- 100,000 a year, for a palm-sized toy crab with fixed claws.
- This is the underside of the right claw, and the piece that ties the claw to the body.
- Frame: z 0 is the claw's joint plane, tilted 15.5° nose-up from the table; y 0 is the body's midline; x to tail, mm.
- Upper half: same outline at z 0, with arm from x −5.7 to 2.5 at y 16.6, outer elbow y 35, fingertip (−29, 8.5). Its pins, 1.4 diameter and 1.6 long, stand at (−1.9, 20.6), (−7.6, 31.2), (−19.8, 22.2) and (−27.6, 17.3).
- Body: a slot in its wall, y 15.1 to 16.4, takes a neck 5.4 wide at z 0 and 3.9 wide at z −1.9. Behind it, at x −1.6, y 14.5, is a pocket 6.75 × 1.15 at its floor, square to the table; the 1.15 widens upward by 0.6° a face. Its floor is 2.3 below the neck's axis, with corners cut 1.4. It is entered from above.
- Falls: 0.1 J at the fingertip. Low mass matters.

The claw has to stay in the body by itself until its cement sets, then take knocks at a fingertip some 30 mm away. I put an upright key behind the wall, 6.8 × 1.2 × 4.4 mm. It is 0.05 mm larger than the pocket in width, and in thickness at the floor, where its faces are gripped over the lowest 2.4 mm, so it presses in and holds. Its lower corners are chamfered to match. The key leans 15.5° against the claw, so it drops in square to the table. In front of it the neck narrows to pass through the wall, so the claw can't be pulled straight out.

ABS suits the press fit and the cement. The shell is moulded hollow, with a wall of about 1 mm, to save mass.

The upper half's pins crush the flats of six-sided holes, 1.3 mm across, three in 3.3 mm bosses and one in the solid finger; the corners take cement. The holes are 2.2 to 4.6 mm deep, so no pin bottoms.

The model, in build123d:

```python
"""Right claw bottom."""

import functools
import itertools
import math
from build123d import *

DRAFT = 1
CRUSH = 0.1  # by which a round pin is larger than the flats of its six-sided hole
LEAD_IN = 0.3
REVEAL, REVEAL_DEPTH = 0.15, 0.3  # the fine groove along each seam
CLAW_Z, CLAW_TILT = 13.5, 15.5
CLAW_FULLNESS = 2.2
ARM_X, ARM_ROOT_Y = -1.6, 16.6
ARM = ((2.5, ARM_ROOT_Y, -5.7, ARM_ROOT_Y, 3.4), (2.4, 19, -5.7, 18.8, 3.4), (1.9, 22.4, -6.0, 21.6, 3.5),
       (1.1, 26.2, -6.8, 24.5, 3.6), (0.3, 29.6, -7.7, 27.3, 3.7))
CUFF = (-0.7, 30.1, -7.4, 28.1, 3.2)
HAND = ((-1.0, 27.2, -6.4, 25.0, 3.0), (-0.9, 30.1, -7.0, 26.3, 3.5), (-1.9, 33.1, -7.4, 27.0, 3.7),
        (-5.3, 35.2, -7.9, 27.3, 3.8), (-10.2, 35.1, -8.5, 26.7, 4.0), (-15.0, 33.5, -9.6, 24.9, 4.6),
        (-18.8, 31.0, -11.3, 22.1, 5.3), (-22.5, 27.9, -13.2, 19.1, 5.8), (-25.7, 24.5, -15.7, 16.1, 5.9),
        (-28.4, 20.8, -19.2, 13.7, 5.3), (-30.2, 16.8, -22.9, 12.1, 4.3), (-30.9, 13.2, -25.8, 10.6, 3.2),
        (-30.5, 10.5, -27.2, 9.3, 2.1), (-29.9, 9.2, -27.8, 8.8, 1.4), (-29.2, 8.5, -28.4, 8.4, 0.5))
SCOOP = ((-0.5, (-18.6, 11.4), ((-23.9, 16.6), (-26.0, 14.2), (-27.2, 11.9), (-27.8, 9.8), (-27.9, 7.5))),
         (2.8, (-18.3, 11.7), ((-24.8, 17.7), (-27.1, 14.9), (-28.4, 12.2), (-28.9, 9.8), (-28.9, 7.5))),
         (6.0, (-18.0, 12.0), ((-27.3, 20.4), (-30.0, 16.7), (-31.4, 13.0), (-31.6, 9.8), (-31.3, 7.5))))
PALM_EDGE_R, PALM_EDGE_AT = 1, (-22, 15, 5)  # the rounded end of the palm
THUMB = ((-22.7, 17.6, -19.9, 15.3, 2.6), (-23.8, 15.2, -21.2, 12.9, 2.4), (-24.6, 12.8, -22.5, 10.6, 2.0),
         (-25.9, 10.6, -24.0, 9.0, 1.6), (-26.7, 9.3, -25.2, 8.2, 1.1), (-26.8, 8.5, -26.2, 8.1, 0.5))
CLAW_ROOM = ((1.4, 17.8, -4.6, 17.8, 2.4), (0.9, 22.2, -5.0, 21.7, 2.5), (0.0, 26.2, -5.7, 25.0, 2.5),
             (-1.8, 30.1, -6.3, 27.1, 2.5), (-3.2, 32.9, -7.0, 28.0, 2.6), (-6.1, 34.3, -7.9, 28.4, 2.8),
             (-10.1, 34.1, -9.1, 27.6, 3.0), (-14.5, 32.6, -10.4, 25.6, 3.6), (-18.2, 30.2, -12.1, 22.8, 4.3),
             (-21.7, 27.2, -13.9, 19.8, 4.8), (-24.3, 24.6, -15.9, 17.4, 4.9), (-26.6, 21.6, -18.6, 15.2, 4.2))
CLAW_PINS = ((-1.9, 20.6, 2.3), (-7.6, 31.2, 2.6), (-19.8, 22.2, 4.6), (-27.6, 17.3, 2.2))  # x, y and the depth of the hole
GROOVE_END_Y = 10.5  # the seam's groove runs out before the finger's tip
PIN_D, PIN_L, PIN_STEM_D, PIN_BOSS_D = 1.4, 1.6, 1.6, 3.3
NECK_W, NECK_H, NECK_L, NECK_LEAN = 5.4, 1.9, 1.5, 22  # six-sided, so that the claw can't turn
KEY_W, KEY_T, KEY_Z, KEY_H, KEY_CHAMFER = 6.8, 1.2, 11.6, 4.4, 1.4  # an upright head, pressed into a pocket behind the shell's wall
KEY_Y = ARM_ROOT_Y - NECK_L - KEY_T / 2
CLAW_PLACE = Location((0, 0, CLAW_Z), (0, CLAW_TILT, 0))
ARM_CENTRE = (CLAW_PLACE * Location((ARM_X, 0, 0))).position


def oval(a, b, half, fullness):
    """An upright section of a limb, from edge a to edge b, with a narrow flat underneath."""
    power = lambda v: math.copysign(abs(round(v, 9)) ** (2 / fullness), v)
    turns = [k * math.pi / 8 for k in range(1, 16)]
    points = [(a + b) / 2 + (a - b) / 2 * power(math.sin(t)) - Vector(0, 0, half * power(math.cos(t))) for t in turns]
    return Face(Wire([Edge.make_spline(points, parameters=list(range(len(points)))), Edge.make_line(points[-1], points[0])]))


def evenly(rails, count):
    """Points at even steps along smooth rails through the given ones: a loft through uneven sections bulges."""
    rungs = list(zip(*rails))
    run = [0, *itertools.accumulate(sum((q - p).length for p, q in zip(a, b)) for a, b in zip(rungs, rungs[1:]))]
    curves = [Edge.make_spline(rail, parameters=run).geom_adaptor() for rail in rails]
    return [[Vector(curve.Value(run[-1] * k / (count - 1))) for curve in curves] for k in range(count)]


def stations(rows):
    """The outer and the inner edge of a claw's rows at even steps; z is the half thickness."""
    return evenly([[Vector(row[k], row[k + 1], row[4]) for row in rows] for k in (0, 2)], 3 * len(rows) - 4)


def ovals(rows):
    return [oval(Vector(a.X, a.Y), Vector(b.X, b.Y), a.Z, CLAW_FULLNESS) for a, b in stations(rows)]


def press_hole(pin_d, depth):
    """The hole for a pressed pin, upward from its lead-in. The pin crushes the six flats; the corners take the cement and spare the boss."""
    r = (pin_d - CRUSH) / 2
    with BuildPart() as hole:
        with BuildSketch():
            RegularPolygon(r, 6, major_radius=False)
        extrude(amount=depth)
        Cone(r + LEAD_IN, r - LEAD_IN, 2 * LEAD_IN, align=(Align.CENTER, Align.CENTER, Align.MIN))
    return hole.part


@functools.cache
def key(width=KEY_W, thick=KEY_T, top=KEY_Z + KEY_H):
    """The upright key of the right claw, where it stands in the body."""
    with BuildPart() as head:
        with BuildSketch(Plane.XZ.offset(-KEY_Y)) as outline:
            with Locations((ARM_CENTRE.X, KEY_Z)):
                Rectangle(width, top - KEY_Z, align=(Align.CENTER, Align.MIN))
            chamfer(outline.vertices().group_by(Axis.Y)[0], KEY_CHAMFER)
        extrude(amount=thick / 2, both=True)
    return head.part


def neck_corners(play=0.0):
    half, high = NECK_W / 2 + play / math.cos(math.radians(NECK_LEAN)), NECK_H + play
    top = half - high * math.tan(math.radians(NECK_LEAN))
    return [(ARM_X + u, 0, w) for u, w in ((half, 0), (top, high), (-top, high), (-half, 0), (-top, -high), (top, -high))]


@functools.cache
def neck(play=0.0):
    """The six-sided root of the right claw, which lies in the shell's wall."""
    with BuildPart() as root:
        with BuildSketch(Plane.XZ.offset(-ARM_ROOT_Y - 0.5)):
            Polygon(*[(u, w) for u, _, w in neck_corners(play)], align=None)
        extrude(amount=NECK_L + 0.5 + 2 * play, dir=(0, -1, 0))
    return root.part


@functools.cache
def claw_skin():
    """The outside of the right claw, above its seam."""
    scoop = []
    for z, palm, finger in SCOOP:
        start, edge = Vector(*palm, z), [Vector(x, y, z) for x, y in finger]
        corner = Vector(palm[0], finger[-1][1], z)
        scoop.append(Face(Wire([Edge.make_line(start, edge[0]), Edge.make_spline(edge, parameters=list(range(len(edge)))),
                                Edge.make_line(edge[-1], corner), Edge.make_line(corner, start)])))
    with BuildPart() as claw:
        loft(ovals(HAND))
        split(bisect_by=Plane.XY.offset(SCOOP[0][0] / 2))
        loft(scoop, mode=Mode.SUBTRACT)
        fillet(claw.edges().sort_by_distance(PALM_EDGE_AT)[0], PALM_EDGE_R)
        loft(ovals(THUMB))
        loft(ovals(ARM))
        loft(ovals((ARM[-1], CUFF)))
        add(neck())
        split(bisect_by=Plane.XY)
    return claw.part


def claw_land(rows, inset):
    """The land on which the claw's halves meet: the outline of rows, drawn in from both edges."""
    outer, inner = [], []
    for a, b in stations(rows):
        a, b = Vector(a.X, a.Y), Vector(b.X, b.Y)
        outer.append(a + (b - a).normalized() * inset)
        inner.append(b + (a - b).normalized() * inset)
    return Face(Wire([Edge.make_spline(outer), Edge.make_line(outer[-1], inner[-1]), Edge.make_spline(inner[::-1]), Edge.make_line(inner[0], outer[0])]))


@functools.cache
def claw_half(upper):
    """A hollow half of the right claw, seam down: the upper one has the pins, the lower one their holes."""
    with BuildPart() as room:
        loft(ovals(CLAW_ROOM))
        with BuildSketch(Plane.XY.offset(-1)):
            with Locations(*[pin[:2] for pin in CLAW_PINS]):
                Circle((PIN_STEM_D if upper else PIN_BOSS_D) / 2)
        extrude(amount=7, taper=-DRAFT, mode=Mode.SUBTRACT)
    with BuildPart() as half:
        add(claw_skin())
        if upper:
            with BuildPart(mode=Mode.SUBTRACT):  # the groove of the seam; the land runs on to the tips of finger and thumb
                with Locations((0, GROOVE_END_Y, 0)):
                    Box(100, 50, 2 * REVEAL, align=(Align.CENTER, Align.MIN, Align.CENTER))
                for rows, inset in (((*ARM, CUFF), REVEAL_DEPTH), (HAND, REVEAL_DEPTH), (THUMB, -REVEAL_DEPTH)):
                    extrude(claw_land(rows, inset), amount=1, both=True, mode=Mode.SUBTRACT)
                add(neck(), mode=Mode.SUBTRACT)
        add(room.part, mode=Mode.SUBTRACT)
        for x, y, depth in CLAW_PINS:
            with Locations((x, y)):
                if upper:
                    Cylinder(PIN_D / 2, 2 * PIN_L)
                else:
                    add(press_hole(PIN_D, depth), mode=Mode.SUBTRACT)
        if upper:
            chamfer(half.edges().group_by(Axis.Z)[0], LEAD_IN)
    return half.part


def mirrored(shape, plane):
    with BuildPart() as other:
        add(shape)
        mirror(about=plane, mode=Mode.REPLACE)
    return other.part


with BuildPart() as half:
    add(mirrored(claw_half(False), Plane.XY))
    add(key().moved(CLAW_PLACE.inverse()))

result = half.part
```
